A saw's tilting table is raised by hydraulic cylinders. When it is fully up, one cylinder's barrel has swung close to a steel beam, and a proximity switch must see it there. This part holds the switch.

1. The beam is a steel tube with a flat top, 140 mm from front to rear.
2. The switch is M12 x 1, threaded over 58 mm and 66 mm long. It lies level and points to the rear.
3. Its axis is 38 mm above the beam's top. Its sensing face is 11 mm behind the beam's rear face, where it leaves a gap of about 4 mm to the barrel.
4. The gap must be adjustable and then lockable with a 6 mm thin nut.
5. Expect slurry and the odd knock, but no working load. 60 a year.

A short upright on the beam is all that this needs. I saw it from 10 mm S235 flat bar, 60 mm wide and 58 mm high, and weld its lower edge to the beam's top.

One M12 x 1 hole goes straight through, 38 mm above the weld. The switch screws in to set its gap, and the thin nut locks it against the face. Ten millimetres of thickness gives ten turns of thread, so the switch stays square while it is adjusted.

Above the hole 14 mm of steel remains, and 24 mm on each side. The wide foot gives a 60 mm weld against knocks. There is no bend, because the switch lies level and an upright plate already faces it.

The model, in OpenSCAD:

```openscad
/*
Up switch tab.

The origin lies on the switch's axis, in the tab's front face: 38 above the beam's top and 22 in front of the beam's rear face. y points to the rear, z up.
BASE_LOW, BASE_TOP and UP_SWITCH_Z are heights above the floor.
*/

$fn = 96;

TUBE_W = 180;
BASE_LOW = 112;
BASE_TOP = BASE_LOW + TUBE_W;
UP_SWITCH_Z = 330;
UP_TAB_T = 10;
eps = 0.01;

module block(x0, x1, y0, y1, z0, z1) {
    translate([x0, y0, z0])
        cube([x1 - x0, y1 - y0, z1 - z0]);
}

module tab() {
    difference() {
        block(-30, 30, 0, UP_TAB_T, BASE_TOP - UP_SWITCH_Z, 20);
        translate([0, -eps, 0])
            rotate([-90, 0, 0])
                cylinder(d = 12, h = UP_TAB_T + 2 * eps);
    }
}

tab();
```
